A drone's satellite receiver and compass sit on a thin mast above one of its arms. I need the piece that joins mast to arm.

The arm is a carbon tube, 40 mm outside with a 1.5 mm wall, and lies level. The mast is a 6 mm aluminium rod, upright, whose lower end stands 23 mm above the tube's axis. Receiver, seat and mast weigh under 50 g, with the receiver 120 mm above that axis.

The piece can go anywhere on the free tube between a rubber collar and the arm's fork, which are 185 mm apart. It is fitted before the fork. The compass needs its heading set once, and must not creep round the tube with vibration. Outdoor use, 200 a year.

Since the tube's end is still free at assembly, a one-piece ring can slide on, and one screw is enough. I mill it from 6061, 12 mm wide, with a 3 mm wall round a 40 mm bore.

A 1.5 mm slit runs through an ear at the side, where an M3 screw pulls it shut. That screw gets only 0.4 N m: the load is tiny, and there is no need to squeeze the thin carbon wall harder. Both edges of the bore are chamfered by 0.4 mm, so the ring doesn't scrape the tube as it slides.

On top a boss rises to 35 mm above the axis. Its 6.1 mm hole is 12 mm deep and leaves 3 mm of metal above the tube. The rod is glued in, and can be turned to its heading before the glue sets. Beside the hole the boss keeps nearly 3 mm of wall.

The model, in CadQuery:

```python
"""Mast clamp."""

import math
import cadquery as cq

CLEAR = {3: 3.4, 4: 4.5, 5: 5.5}
STEM_D = 40
MAST_D = 6
MAST_FROM = 23
LEAD_IN = 0.4
SLIT = 1.5
GLUE_PLAY = 0.1
MAST_CLAMP_T = 12
MAST_CLAMP_D = 46
MAST_BOSS = 35

MAST_PINCH_Y, MAST_EAR_H = MAST_CLAMP_D / 2 + 4.5, 12


def mast_clamp_body():
    boss = (
        cq.Workplane("XY", origin=(0, 0, MAST_BOSS / 2))
        .box(MAST_CLAMP_T, MAST_CLAMP_T, MAST_BOSS)
        .edges("|X")
        .fillet(2)
    )
    ear = (
        cq.Workplane("XY", origin=(0, MAST_PINCH_Y / 2 + 2, 0))
        .box(MAST_CLAMP_T, MAST_PINCH_Y + 4, MAST_EAR_H)
        .edges("|X")
        .fillet(1)
    )
    return (
        cq.Workplane("YZ")
        .circle(MAST_CLAMP_D / 2)
        .extrude(MAST_CLAMP_T / 2, both=True)
        .union(boss)
        .union(ear)
        # the inner corners, where the boss and the ear leave the ring
        .edges("|X")
        .filter(lambda e: abs(math.hypot(e.Center().y, e.Center().z) - MAST_CLAMP_D / 2) < 0.01)
        .fillet(2.2)
    )


def make_mast_clamp():
    bore = cq.Workplane("YZ").circle(STEM_D / 2).extrude(MAST_CLAMP_T / 2, both=True)
    slit = cq.Workplane("XY", origin=(0, STEM_D * 3 / 4, 0)).box(MAST_CLAMP_T, STEM_D, SLIT)
    pinch = cq.Workplane("XY", origin=(0, MAST_PINCH_Y, 0))
    mast = (
        cq.Workplane("XY", origin=(0, 0, MAST_FROM))
        .circle((MAST_D + GLUE_PLAY) / 2)
        .extrude(MAST_BOSS)
    )
    return (
        mast_clamp_body()
        .cut(bore)
        .edges("%CIRCLE")
        .filter(lambda e: abs(e.radius() - STEM_D / 2) < 0.1)
        .chamfer(LEAD_IN)
        .cut(slit)
        .cut(pinch.circle(CLEAR[3] / 2).extrude(MAST_EAR_H / 2))
        .cut(pinch.circle(3 / 2).extrude(-MAST_EAR_H / 2))
        .cut(mast)
    )


result = make_mast_clamp()
```
